A welded frame carries a heavy column that can stand far out to one side. When the frame is stopped hard, the column's mass tries to push the frame out of square. This part stiffens one bay of it.

- The bay: 640 mm between the side plates, 504 mm between two cross ribs, all S235.
- The two ribs are solid right across at the same level only from 250 to 300 mm above the frame's lower edge. Within 110 mm of the side plates, both are solid from 140 to 320 mm.
- A drive passes over the bay, down to 323 mm.
- The seams between ribs and sides run up the bay's four corners.
- Worst load: 22 kN of shear across the bay, parallel to the ribs, either way.
- Mass is limited.
- Two bays a robot, 24 parts a year.

Shear in a rectangular bay is best taken by diagonals, and since it comes from both sides there must be two. Both are cut as one flat cross from 6 mm S235, so the arms lie in one plane. The cross touches the ribs only within 60 mm of the side plates, where both are solid from 140 to 320 mm. It lies at 290 to 296 mm, 27 mm below the drive.

Each arm is 40 mm wide. Its slope has a sine of 640 / 815 = 0.79. Even if the arm in compression gives way and the other works alone, it carries 22 / 0.79 = 28 kN, or 117 MPa over 240 mm².

At each corner the arm widens into a quarter disc of 60 mm radius, which gives weld length along both the rib and the side. An 8 mm snipe at the very corner clears the seam there. Where the arms cross and where they meet the discs, 20 mm fillets avoid sharp notches. A full plate would be stiffer, but far heavier.

The model, in build123d:

```python
"""Frame brace. A cross between two ribs, which keeps the frame square. X runs from rib to rib; Z = 0 is its underside, 290 above the frame's lower edge."""

import math
from build123d import *

BEAM_W = 680
TUBE_W = 100
X_GAUGE = BEAM_W - TUBE_W
FRAME_W = 650
SIDE_T = 5
FRAME_IN = FRAME_W - 2 * SIDE_T
RIB_T = 6
OUTER_RIB_X = 800
BRACE_W = 40
BRACE_T = 6
BRACE_END_R = 60
SNIPE = 8
BOTH, CUT, LOW = (-1, 1), Mode.SUBTRACT, (Align.CENTER, Align.CENTER, Align.MIN)


def grid(dx, dy, x=0, y=0):
    return [(x + i * dx / 2, y + j * dy / 2) for i in BOTH for j in BOTH]


def rounds(d, z0, z1, spots=((0, 0),), on=Pos(), mode=Mode.ADD):
    with Locations(*[on * Pos(x, y, z0) for x, y in spots]):
        Cylinder(d / 2, z1 - z0, align=LOW, mode=mode)


def holes(d, z0, z1, spots=((0, 0),), on=Pos()):
    rounds(d, z0, z1, spots, on, CUT)


bay = OUTER_RIB_X - X_GAUGE / 2 - RIB_T
corners = grid(bay, FRAME_IN)
with BuildPart() as p:
    with BuildSketch() as outline:
        for side in BOTH:
            Rectangle(math.hypot(bay, FRAME_IN), BRACE_W, rotation=side * math.degrees(math.atan2(FRAME_IN, bay)))
        with Locations(*corners):
            Circle(BRACE_END_R)
        fillet(outline.vertices(), BRACE_W / 2)
        Rectangle(bay, FRAME_IN, mode=Mode.INTERSECT)
    extrude(amount=BRACE_T)
    holes(2 * SNIPE, 0, BRACE_T, corners)

result = p.part
```
